- Closes the terminal space of a flameproof motor, and comes off whenever a fitter connects the cables.
- It fits a rear housing with an 84 mm bore, whose mouth has a 0.7 mm chamfer. Round the bore lies a recess 105 mm across and 7 deep. Datum: the recess's floor.
- Nothing may stand out behind the housing's end face.
- The joint needs over 9.5 mm of plain cylindrical flame path and must be watertight.
- Test pressure inside: 37.5 bar. Screw holes must keep 3 mm of metal between them and the bore.
- Inside, one supply core needs room up to 1.5 mm short of the datum, 20 mm from the axis.
- It must come out with hand tools, against its seal's grip. In service it reaches 105 °C.
- 1,000 a year.

A round lid with a long spigot is turning work, from 6061 bar. The spigot is 83.92 mm across and 13.7 long. Its first 10.5 mm, less the bore's chamfer, give 9.8 of flame path, and an O-ring groove follows. I hollow it to 77.6 mm, down to the datum, so the supply core has its room.

At 3.75 MPa the bore's area carries 20.8 kN. Six M4 screws take 3.46 kN each, or 395 MPa, below the 450 of A2-70 stainless. Their circle follows from the wall: 84 + 2 x 3 + 4 = 94 mm. The heads are sunk 4.4 mm. The plate is 7 thick and fills the recess; as a disc held at the bore's edge it sees about 170 MPa, and held at the screws' circle about 205, where 6061-T6 yields at 240.

Two M4 threads pass through on the same circle. Two of the lid's own 20 mm screws, driven into them, push it out by 13 mm and free the O-ring.

The model, in CadQuery:

```python
"""Rear lid."""

import cadquery as cq

EDGE = 0.5
CLEARANCE = {3: 3.4, 4: 4.5, 6: 6.6}
COUNTERBORE = {4: 8, 6: 11}
SPIGOT_L, SPIGOT_PLAY, SPIGOT_WALL = 13.7, 0.08, 3.2
PATH_L = 10.5
CORD_GROOVE_W = 2.5
CORD_GROOVE_DEPTH = 1.6
BOX_BORE = 84
LID_RECESS, LID_T, LID_PLAY = 105, 7, 0.4
LID_SCREWS = 6
LID_PCD = 94
LID_SINK = 4.4


def spigot(bore, cup, play=SPIGOT_PLAY):
    """A spigot from its shoulder to its tip, with the O-ring's groove."""
    d, floor = bore - play, bore - 2 * CORD_GROOVE_DEPTH
    ring = (
        cq.Workplane("XY")
        .circle(d / 2)
        .circle(cup / 2)
        .extrude(-SPIGOT_L)
        .faces("<Z")
        .edges()
        .chamfer(0.3)
    )
    groove = (
        cq.Workplane("XY", origin=(0, 0, -PATH_L))
        .circle(bore / 2 + 1)
        .circle(floor / 2)
        .extrude(-CORD_GROOVE_W)
    )
    return ring.cut(groove)


LID_D, LID_CUP = LID_RECESS - LID_PLAY, BOX_BORE - 2 * SPIGOT_WALL

lid = (
    cq.Workplane("XY")
    .circle(LID_D / 2)
    .extrude(LID_T)
    .faces(">Z")
    .edges()
    .chamfer(0.3)
    .faces("<Z")
    .edges()
    .chamfer(EDGE)
    .union(spigot(BOX_BORE, LID_CUP))
)

lid = (
    lid.faces(">Z")
    .workplane(origin=(0, 0, LID_T))
    .polarArray(LID_PCD / 2, 30, 360, LID_SCREWS)
    .cboreHole(CLEARANCE[4], COUNTERBORE[4], LID_SINK)
)

# M4, outside the seal: two of its own screws lift the lid by 13, until its O-ring is out
lid = (
    lid.faces(">Z")
    .workplane(origin=(0, 0, LID_T))
    .polarArray(LID_PCD / 2, 0, 360, 2)
    .hole(4)
)

result = lid
```
